At 300,000 a year, this pin holds a toy aircraft's wheel in a nylon fork and is put in from one side by a simple push. The fork's cheeks are each 1 mm thick and 5.7 mm apart over their outer faces; the near one has a 1.5 mm hole and the far one a 1.6 mm hole, in line, and the wheel between them has a 1.7 mm bore and a hub 3.2 mm long. The pin must stay put while the wheel turns, must not stick out on the far side, and bears the wheel's load when the 52 g aircraft is dropped 1 m.

One push has to fix the pin, so it holds by a knurl and needs no clip. The shank is 1.5 mm across. For 1.1 mm under the head the knurl stands at 1.6 mm and bites into the near cheek, while the smooth tip slides into the larger far hole.

The head, 2.6 mm across and 0.5 mm high, stops the push. At 5.6 mm long, the pin ends just inside the far cheek's outer face. A small bevel leads the tip in.

Cold heading forms the head from wire in two blows with almost no waste, which suits this number; turning would cut away most of a 2.6 mm bar. The knurl is then rolled and the pin blackened.

The drop's force has to be tested. As a guide, 50 N in the middle of the 3.7 mm span gives 50 × 3.7 / 4 / 0.33 mm³ = 140 MPa in bending.

The model, in FreeCAD:

```python
"""Axle. Headed pin; the band under the head has a diamond knurl, and is drawn at its crests."""

import FreeCAD as App
import Part
from FreeCAD import Vector

PRESS = 0.1
AXLE_D, AXLE_L, AXLE_HEAD, KNURL_L = 1.5, 5.6, (2.6, 0.5), 1.1


def turned(profile):
    """A solid of revolution about z from its half section, (radius, z)."""
    points = [Vector(r, 0, z) for r, z in profile]
    face = Part.Face(Part.makePolygon(points + points[:1]))
    return face.revolve(Vector(0, 0, 0), Vector(0, 0, 1), 360)


def axle_profile():
    r, knurl, head, high = AXLE_D / 2, (AXLE_D + PRESS) / 2, AXLE_HEAD[0] / 2, AXLE_HEAD[1]
    return [(0, -AXLE_L), (r - 0.15, -AXLE_L), (r, 0.3 - AXLE_L), (r, -KNURL_L - 0.1), (knurl, -KNURL_L), (knurl, 0), (head, 0),
            (head, high - 0.2), (head - 0.2, high), (0, high)]


axle = turned(axle_profile())

result = axle
Part.show(result)
```
